An encoder reads the angle of a camera turret's vertical shaft from a ring magnet. The magnet needs a carrier on the shaft. The same piece must hold the inner rings of the shaft's two bearings lightly together while their retaining compound cures.

Datum: the upper face of the top bearing, on the shaft's axis.

- Shaft: 7.98 mm, ending 11 mm up. It is an aluminium tube of 6.1 mm bore, and leads come out at its top.
- Bearing: the inner ring is 10.5 mm outside, and only this ring may be touched.
- A fixed housing surrounds the shaft up to 3.3 mm, bore 16 mm.
- Magnet: 19 mm outside, 14.04 mm bore, 3.5 mm high, with its underside 4 mm up. It is bonded on and must run true.
- The encoder's fixed ring, bore 20 mm, reaches 4.1 mm up.
- A circuit board lies 14.5 mm up.
- It must come off again, with a tool from the side.
- Load: the magnet's 2.5 g only. 100 a year.

Running true matters most here, because any wobble of the magnet shows as a false angle. The collar is turned from 6061-T6, which doesn't disturb the magnet's field. Its bore is reamed to 8 mm, a close sliding fit on the shaft.

From the bottom, it starts with a step 10.2 mm across and 0.5 mm high. This presses on the inner ring alone and keeps the rest off the outer ring. Next comes a 15.2 mm shoulder, 0.4 mm clear of the housing's bore. Its top is 4 mm up and sets the magnet's height. Above it, a 14 mm spigot centres the magnet with 0.02 mm of play all round.

The spigot continues to 11 mm, level with the shaft's end and 3.5 mm under the board. An M2 set screw enters 9.2 mm up, above the magnet, where a key can reach it. The wall is 3 mm thick there, enough for a 3 mm screw. The screw is only nipped up, because the hollow shaft's wall is just 0.94 mm and the magnet weighs next to nothing.

CAD program (CadQuery, mm):

```python
"""Pan collar. z runs up the shaft; the top bearing's upper face, the brief's datum, is at z = 54."""

import cadquery as cq

PAN_MAGNET_Z, COLLAR_BORE, COLLAR_SCREW_Z = 58, 8, 63.2
COLLAR_OUTSIDE = [(10.2, 54), (10.2, 54.5), (15.2, 54.5), (15.2, PAN_MAGNET_Z), (14, PAN_MAGNET_Z), (14, 64.7), (13.4, 65)]
COLLAR_INSIDE = [(COLLAR_BORE, COLLAR_OUTSIDE[0][1]), (COLLAR_BORE, COLLAR_OUTSIDE[-1][1])]

collar = (
    cq.Workplane("XZ")
    .polyline([(d / 2, z) for d, z in [*COLLAR_OUTSIDE, *COLLAR_INSIDE[::-1]]])
    .close()
    .revolve(360, (0, 0), (0, 1))
)
screw_hole = cq.Workplane("YZ", origin=(0, 0, COLLAR_SCREW_Z)).circle(2 / 2).extrude(8)

result = collar.cut(screw_hole)
```
